On a robot's elbow shaft, a spacer is needed between the last bearing and the lock nut. A seal runs on it.

- Shaft: 80 mm, ground; the piece goes on by hand.
- Inner side: the broad face of a 32016 taper roller bearing's inner ring, about 100 mm across.
- Outer side: an M80 lock nut, 105 mm across. It turns with the shaft and must not rub on a fixed cover, whose outer face stands 15 mm from the bearing's face.
- Seal: for a 90 mm running surface. Its lip touches about 9 mm from the bearing's face. The cover, with the seal in it, is pushed on from the nut's side after this piece is in place.
- Motion: swings at up to 140°/s.
- Clamping force: allow 100 kN.
- Grease inside, cement dust outside. 400 a year.

The seal sets 90 mm for the outside, and the bearing's face is broad enough to back all of it. A bore of 80.1 mm slides over the shaft by hand. The length is 16 mm, so the nut clears the cover by 1 mm; a longer ring would only lengthen the shaft.

Between those diameters the section is about 1,320 mm², and 100 kN presses it with 76 MPa. The end face at the bearing is narrower, from 81.1 to 89 mm: about 1,055 mm², and 95 MPa. C45 yields above 300 MPa and bears that easily.

The lip's speed is 2.44 rad/s x 45 mm = 0.11 m/s, slow enough for a turned, unhardened surface, though grit under the lip would score it in time. The ring can then be replaced without touching the shaft.

Over the last 4 mm on the nut's side the outside tapers to 85.5 mm. This ramp opens the lip as the cover is pushed on. The relaxed lip of a 90 mm seal is about 88 mm across, so a ramp that ended at 89 mm would meet it with a sharp corner, 1 mm too wide, which can cut it; at 85.5 mm the corner is 2.5 mm smaller than the lip and passes inside it. The ramp starts 12 mm from the bearing's face, still clear of the lip's track, and leaves the nut a face of about 575 mm², which 100 kN presses with 174 MPa; C45 bears that too. The other corners have small chamfers. The ring is turned from tube and blackened.

The model, in build123d:

```python
"""Elbow nut ring. Its upper edge is a ramp for the seal's lip."""

import math
from types import SimpleNamespace as Sizes
from build123d import *

def polar(radius, angle):
    return radius * math.cos(math.radians(angle)), radius * math.sin(math.radians(angle))


def circle_of(diameter, count, start=0.0):
    return [polar(diameter / 2, start + 360 * k / count) for k in range(count)]


LEAD_IN = 1
SEAL_LIP, SEAL_GAP = 2, 3  # every lip seal is pressed home on a shoulder: its least thickness, and its play round the shaft
PIVOT_GAP = 6  # between two links
SHIM = 0.5  # under the caps of each fork; chosen from 0.3 to 0.8 at assembly, it sets the preload


def pivot(**given):
    """Two taper roller bearings and a lip seal. Heights are from the face of the link that holds the pin or shaft."""
    p = Sizes(**given)
    p.throat = p.ring + SEAL_GAP
    p.cone = PIVOT_GAP + SEAL_LIP + p.seal_width + LEAD_IN  # back of the first cone, and the seal ring's length
    p.middle = p.cone + p.width  # back of the first cup
    p.shoulder = p.middle - p.cup
    p.end = p.middle + p.spacer + p.width  # back of the second cone
    p.top = p.end + 2  # cap face of an eye with both bearings
    p.spigot = p.top - p.end + p.width - p.cup
    p.ear = p.middle + p.spigot - SHIM  # cap face of a fork's ear with one bearing
    p.cap_holes = circle_of(p.cap_circle, p.cap_screws, 180 / p.cap_screws)
    return p


LARGE = pivot(name="32016", bore=80, outside=125, width=29, cup=22, spacer=8, small_face=90, cup_back=114, cage=120, cage_room=6, grams=1270, ring=90, seal=110, seal_width=12,
              cap=172, cap_circle=150, cap_screws=8, cap_screw=6, boss=106, nut=(105, 18), nut_ring=16, way=56, fork=100, set_screw=(76, 50, 180))


def turned(*corners, mode=Mode.ADD):
    """Revolves the outline (diameter, z) about Z; a third number chamfers that corner."""
    points = [Vector(c[0] / 2, 0, c[1]) for c in corners]
    outline = []
    for k, (corner, p) in enumerate(zip(corners, points)):
        outline += [p + (q - p).normalized() * corner[2] for q in (points[k - 1], points[(k + 1) % len(points)])] if corner[2:] else [p]
    revolve(Face(Wire.make_polygon(outline)), Axis.Z, mode=mode)


p = LARGE
length = LARGE.nut_ring
outside = None
foot = None

length, outside = length or p.cone, outside or p.ring
lower = [(foot[0], 0, 0.5), (*foot, 0.5), (outside, foot[1])] if foot else [(outside, 0, 0.5)]
with BuildPart() as ring:  # the ramp's end is smaller than the relaxed lip, which is about 2 under the running surface
    turned((p.bore + 0.1, 0, 0.5), *lower, (outside, length - 4), (outside - 4.5, length), (p.bore + 0.1, length, 0.5))

result = ring.part
```
